Please design one blade of a two-blade folding propeller that turns anticlockwise seen from above. Datum: the shaft's axis.

- Propeller: 457 mm diameter, 165 mm pitch.
- The blade swings on a 4 mm shoulder screw, parallel to the shaft and 19 mm from it, by 100° each way. Spin opens it.
- Its root sits between two hub straps, 6 mm apart and 14 mm wide. Two 0.5 mm washers and a spring pair 0.6 mm high share that gap.
- The block between the straps ends 11 mm from the shaft.
- Full load: 17 N of lift per blade at 5,400 rpm.
- Use: outdoors, −10 to 40 °C, with grit and knocks in hire service. Blades are matched in pairs for balance.
- Quantity: 900 a year of this hand, plus spares.

With 900 a year and spares, a twisted blade justifies an injection mould. PA6-GF30 gives a tough, stiff moulding.

The root fills what the hub leaves: 6 − 1 − 0.6 = 4.4 mm thick, 14 mm wide, with a 4.2 mm hole. It clears the block as it swings. A flat on its inner end is where the gate is trimmed.

The blade is widest at 62 mm radius, 40 mm in plan, and follows the 165 mm pitch from there outward. Thickness falls from 4 mm near the root to 1.2 mm at the tip. Edges stay 0.8 mm thick so that the melt fills them.

About 15.5 g, centred at 104 mm, pulls with 0.0155 × 0.104 × 565² = 515 N at full speed. The neck has about 34 mm², so 15 MPa. Lift alone would bend it to roughly 140 MPa, and damp PA6-GF30 breaks at about 110 MPa. The outward pull straightens the blade and lowers this, and the neck depends on it; a spin test with damp blades must show how far, before any flight.

CAD program (CadQuery, mm):

```python
"""Propeller blade CCW. The origin is on the shoulder screw's axis, at mid-thickness of the root; the shaft's axis is at x = -19, and z points up."""

import cadquery as cq
from math import atan, pi, tan

PROP_D, PROP_PITCH = 457, 165
BLADE_PIVOT = 19
HUB_W = 14
ROOT_T = 4.4
ROOT_HOLE = 4.2
GATE_FLAT = -6.7
BLADE_ROWS = [  # radius, leading edge, trailing edge, thickness, share of the full twist
    (22, 5, -5, 4, 0), (26, 6, -6, 4, 0), (31, 7, -7.5, 4, 0.08), (38, 8.5, -12, 4, 0.4), (46, 10.5, -18, 3.9, 0.72),
    (54, 12.3, -24, 3.8, 0.92), (62, 13, -27, 3.7, 1), (72, 13, -26, 3.5, 1), (85, 12.6, -23.6, 3.3, 1), (102, 12, -21, 3, 1),
    (122, 11.2, -18.6, 2.7, 1), (145, 10.2, -16.2, 2.4, 1), (168, 9.2, -14, 2.1, 1), (190, 8.2, -12.2, 1.8, 1),
    (207, 7.4, -11, 1.6, 1), (219, 6.2, -10.2, 1.4, 1), (PROP_D / 2 - 0.2, 1.5, -9.5, 1.2, 1)]
AEROFOIL = [(0, 0), (0.08, 0.6), (0.22, 0.95), (0.4, 0.97), (0.6, 0.74), (0.8, 0.4), (1, 0)]  # share of chord, of thickness
BLADE_LAND, CAMBER = 0.8, 0.035  # blunt edges let the melt fill


def blade_section(row, hand):
    """The upper and lower skin of one station, from leading to trailing edge; hand 1 turns anticlockwise."""
    radius, lead, trail, thick, twist = row
    slope, chord = tan(twist * atan(PROP_PITCH / (2 * pi * radius))), lead - trail

    def point(share, fullness, side):
        y = lead - share * chord
        camber = 4 * CAMBER * twist * chord * share * (1 - share)
        return cq.Vector(radius - BLADE_PIVOT, hand * y, y * slope + camber + side * (BLADE_LAND + (thick - BLADE_LAND) * fullness) / 2)

    return [[point(*p, side) for p in AEROFOIL] for side in (1, -1)]


hand = 1

sections, shares = [], [share for share, _ in AEROFOIL]
for row in BLADE_ROWS:
    upper, lower = blade_section(row, hand)
    sections.append(cq.Wire.assembleEdges([
        cq.Edge.makeSpline(upper, parameters=shares), cq.Edge.makeLine(upper[-1], lower[-1]),
        cq.Edge.makeSpline(lower, parameters=shares), cq.Edge.makeLine(lower[0], upper[0])]))
blade = cq.Workplane(obj=cq.Solid.makeLoft(sections))

hub = cq.Workplane("XY").circle(HUB_W / 2).circle(ROOT_HOLE / 2).extrude(ROOT_T / 2, both=True)
gate = (
    cq.Workplane("XY", origin=(-HUB_W, 0, 0))
    .box(HUB_W + GATE_FLAT, 2 * HUB_W, 2 * ROOT_T, centered=(False, True, True))
)
hub = hub.cut(gate)  # the gate is trimmed flush here

result = blade.union(hub)
```
